A toy robot's gripper stands on a small block at the front of its gearbox, and we need that block, 100,000 a year. The gearbox is two halves that close sideways on a 1.2 mm front wall; across their joint they leave a notch 5.5 mm wide and 6.8 mm high, and outside the wall two tabs stand 8.1 mm apart, one on each side. From above, the gripper's plate brings a tenon 4.8 mm wide, 6.2 mm long and 6.5 mm deep, centred 4.4 mm in front of the wall's outer face, and the plate rests level with the notch's top. The worst load comes from a slanted link on the gripper's right, 17.7 mm above that level: 7.5 N forward, away from the wall, and 5 N to the right, on a line that passes the notch 21 mm to its right. A child fits everything by hand, without glue.

The load pulls the block out of the wall, so friction in the notch isn't enough. I give it a neck 5.6 mm wide and a flange behind the wall, 8 mm wide and 1.7 mm thick. The closing halves trap it and nip the neck's foot by 0.04 mm a side.

The neck also takes the tipping: 7.5 N x 21 mm from its middle is 158 N mm, and a section of 5.6 x 6.8 mm (43 mm³) sees under 4 MPa. As the link pushes from the right, it also turns the block sideways with 7.5 N x 21 mm; that way the neck has 36 mm³ and sees 4.4 MPa more. The 5 N twists it with 5 N x 21 mm, which adds some 2.3 MPa of shear. All together stays under 10 MPa. ABS yields near 40 MPa, so it carries that easily and moulds well at this volume.

In front of the wall the block is 8 mm wide, just inside the tabs, which steady it. The tenon's socket goes right through, which keeps the walls at its front and sides at about 1.5 mm. It has 0.04 mm of play, and one rib on each side stands 0.1 mm into the tenon, so it grips though the moulding varies. The outline is the same all the way up, apart from draft, so the mould needs no slide.

The model, in build123d:

```python
"""Front block.

x = 0 is the joint of the gearbox halves, y = NOSE_Y the wall's outer face, with forward toward -y, and z = 0 the notch's floor.
"""

import math
from build123d import *

TOP = Plane.XY
ADD = Mode.ADD
CUT = Mode.SUBTRACT


def heading(a, b):
    return math.degrees(math.atan2(b[1] - a[1], b[0] - a[0]))


def rect(u0, u1, v0, v1, *radius):
    return [(u0, v0, *radius), (u1, v0, *radius), (u1, v1, *radius), (u0, v1, *radius)]


def mirrored(nodes):
    """A symmetric outline from its +x half."""
    return nodes + [(-n[0], *n[1:]) for n in nodes[::-1]]


DRAFT = 0.6
WALL = 1.2
SLIP = 0.04
CRUSH = 0.1
RIB_R = 0.25
NOSE_Y = -13.5
BLOCK_HALF = 4
BLOCK_NECK = 2.8
SECTOR_M = 1.25
SECTOR_TEETH = 12
CARRIER_PIVOT = (SECTOR_M * SECTOR_TEETH / 2 + 0.03, -19)
SHELF_FRONT = CARRIER_PIVOT[1] - 3.5
PLATE_TENON = (-2.4, 2.4, SHELF_FRONT + 1.5, NOSE_Y - 1.3)
SHELF_H = 6.8


def outline(nodes, inset=0.0):
    """A closed face through corners and round ends, moved inward by inset."""
    if sum(a[0] * b[1] - b[0] * a[1] for a, b in zip(nodes, nodes[1:] + nodes[:1])) < -1e-9:
        nodes = nodes[::-1]
    sides = []
    for a, b in zip(nodes, nodes[1:] + nodes[:1]):
        ra, rb = (n[2] if len(n) == 4 else 0 for n in (a, b))
        angle = math.radians(heading(a, b)) - math.asin((rb - ra) / math.dist(a[:2], b[:2]))
        along, out = Vector(math.cos(angle), math.sin(angle)), Vector(math.sin(angle), -math.cos(angle))
        sides.append((Vector(*a[:2]) + out * (ra - inset), along, out))
    joints = []
    for node, (p, d, n), (q, e, m) in zip(nodes, sides[-1:] + sides, sides):
        turn = math.atan2(d.cross(e).Z, d.dot(e))
        if len(node) == 4:
            centre, r = Vector(*node[:2]), node[2] - inset
            joints.append((centre + n * r, centre + n.rotate(Axis.Z, math.degrees(turn) % 360 / 2) * r, centre + m * r))
            continue
        corner = p + d * ((q - p).cross(e).Z / d.cross(e).Z)
        if len(node) == 2:
            joints.append((corner, None, corner))
            continue
        r = max(node[2] - math.copysign(inset, turn), 0.15)
        back = r * math.tan(abs(turn) / 2)
        joints.append((corner - d * back, corner + (e - d).normalized() * r * (1 / math.cos(turn / 2) - 1), corner + e * back))
    edges = []
    for (start, middle, end), following in zip(joints, joints[1:] + joints[:1]):
        if middle is not None:
            edges.append(Edge.make_three_point_arc(start, middle, end))
        edges.append(Edge.make_line(end, following[0]))
    return Face(Wire(edges))


def lean(length):
    return abs(length) * math.tan(math.radians(DRAFT))


def pad(nodes, a, b, plane=TOP, mode=ADD, bevel=0.0, inset=0.0):
    """An outline raised from level a to level b, narrowing by the draft; bevel breaks the edge at b."""
    levels = [(a, inset), (b, inset + lean(b - a) + bevel)]
    if bevel:
        levels.insert(1, (b - math.copysign(bevel, b - a), inset + lean(abs(b - a) - bevel)))
    return loft([plane.offset(h) * outline(nodes, i) for h, i in levels], ruled=True, mode=mode)


def turned(profile, at=(0, 0), plane=TOP, mode=ADD, arc=360, start=0):
    """A profile of (radius, level) revolved about the normal through at."""
    place = plane.location * Pos(*at)
    return revolve(place * Rot(90, 0, 0) * Rot(0, start, 0) * outline(profile), Axis.Z.located(place), arc, mode=mode)


def ribbed(room, spots, a, b, plane=TOP, taper=True):
    """Cuts room, but leaves a crush rib about each of spots, from the mouth a to the floor b."""
    section = [(0, a), (RIB_R - CRUSH - 0.05, a), (RIB_R, a + math.copysign(0.5, b - a)), (RIB_R + taper * lean(b - a), b), (0, b)]
    add(room.cut(*[turned(section, at, plane, Mode.PRIVATE) for at in spots]), mode=CUT)


def mortise(u0, u1, v0, v1, a, b, plane=TOP, play=SLIP):
    """A socket for a tenon of these sizes, with a rib on each side."""
    back, u, v = RIB_R - CRUSH, (u0 + u1) / 2, (v0 + v1) / 2
    room = pad(rect(u0, u1, v0, v1), a, b, plane, Mode.PRIVATE, inset=-play / 2)
    ribbed(room, [(u, v0 - back), (u, v1 + back), (u0 - back, v), (u1 + back, v)], a, b, plane)


def trapped_tail(wall_face, way):
    """Neck and flange of a block that the housing halves trap in their rim."""
    return [(BLOCK_HALF, wall_face), (BLOCK_NECK, wall_face), (BLOCK_NECK, wall_face + way * (WALL + 0.1)),
        (BLOCK_HALF, wall_face + way * (WALL + 0.1)), (BLOCK_HALF, wall_face + way * (WALL + 1.8))]


with BuildPart() as p:
    pad(mirrored([(BLOCK_HALF, SHELF_FRONT, 1), *trapped_tail(NOSE_Y - 0.05, 1)]), 0, SHELF_H)
    mortise(*PLATE_TENON, SHELF_H, 0)

result = p.part
```
